Behind a hollow steel cantilever is a service opening to a motor and its cables. It needs a lid that a fitter can take off with one hand tool.

- Opening: 870 × 180 mm with 15 mm corners, in a flat vertical plate. Its lower left corner, seen from inside, is the datum.
- Threads M6 in the plate: at 0, 290, 580 and 870 mm across, in two rows, 12 mm below and 12 mm above the opening.
- An earth wire with an M6 ring terminal comes to the lid's inner side, 120 mm across and 40 mm up.
- No load but handling. It must keep fingers and falling dust out; it need not be watertight.
- Indoor hall with rubber dust.
- Six a year.

A flat lid is enough, since nothing presses on it. It is laser-cut from 3.04 mm DC01 sheet, which stays flat over the 290 mm between screws and needs no folded edge.

The sheet measures 920 × 230 mm and overlaps the opening by 25 mm all round. The screw rows lie 12 mm outside the opening, so 13 mm of sheet remains between them and the long edges. Corners are rounded to 10 mm for handling.

Eight 6.6 mm holes match the M6 threads and leave 0.6 mm for the spread of hole positions. A ninth hole of the same size takes the bolt for the earth wire. A painted lid on a painted plate makes no sure contact, so it needs that wire.

The lid is painted, with the paint masked at the earth bolt.

CAD program (build123d, mm):

```python
"""Cantilever cover, seen from inside: the opening's lower left corner lies at x = 400, y = 860, and the lid's inner side at z = 3.04."""

import functools
from build123d import *

T3 = 3.04
CLEAR = {3: 3.4, 4: 4.5, 5: 5.5, 6: 6.6, 8: 9, 10: 11, 12: 13.5}


def grid(xs, ys):
    return [(x, y) for x in xs for y in ys]


DOOR_LAP = 25
HATCH_LEFT, HATCH_RIGHT, HATCH_BOTTOM, HATCH_TOP = 400, 1270, 860, 1040
HATCH_SCREWS = grid([HATCH_LEFT + (HATCH_RIGHT - HATCH_LEFT) * k / 3 for k in range(4)], (HATCH_BOTTOM - 12, HATCH_TOP + 12))
COVER_EARTH = (520, 900)
UP = (0, 0, 1)
HANGING = (Align.CENTER, Align.CENTER, Align.MAX)


def spread(place, spots, z=0, turn=Location()):
    return [place * Pos(x, y, z) * turn for x, y in spots]


def piece(make):
    """Builds a piece once and names it after its function."""
    @functools.cache
    @functools.wraps(make)
    def named():
        part = make()
        part.label = make.__name__[5:].replace("_", " ").capitalize()
        return part
    return named


def outline(*points):
    """A sketch through corners (x, y) or (x, y, radius)."""
    with BuildSketch(mode=Mode.PRIVATE) as sketch:
        with BuildLine():
            if any(len(p) > 2 for p in points):
                FilletPolyline(*[p[:2] for p in points], radius=[p[2] if len(p) > 2 else 0 for p in points], close=True)
            else:
                Polyline(*points, close=True)
        make_face()
    return sketch.sketch


def frame(left, right, bottom, top, radius=0):
    return outline(*[(x, y, radius) if radius else (x, y) for x, y in ((left, bottom), (right, bottom), (right, top), (left, top))])


def face_at(at):
    return at if isinstance(at, Location) else Pos(0, 0, at)


def drill(diameter, spots, at, depth):
    """Holes that go down from a face, which is given by its height or as a place."""
    with Locations(*spread(face_at(at), spots)):
        Cylinder(diameter / 2, depth, align=HANGING, mode=Mode.SUBTRACT)


def lay(sketch, low, high, mode=Mode.ADD):
    """Extrudes a flat sketch between two heights."""
    extrude(Pos(0, 0, low) * sketch, amount=high - low, dir=UP, mode=mode)


@piece
def make_cantilever_cover():
    with BuildPart() as cover:
        lay(frame(HATCH_LEFT - DOOR_LAP, HATCH_RIGHT + DOOR_LAP, HATCH_BOTTOM - DOOR_LAP, HATCH_TOP + DOOR_LAP, 10), 0, T3)
        drill(CLEAR[6], HATCH_SCREWS + [COVER_EARTH], T3, T3)
    return cover.part


result = make_cantilever_cover()
```
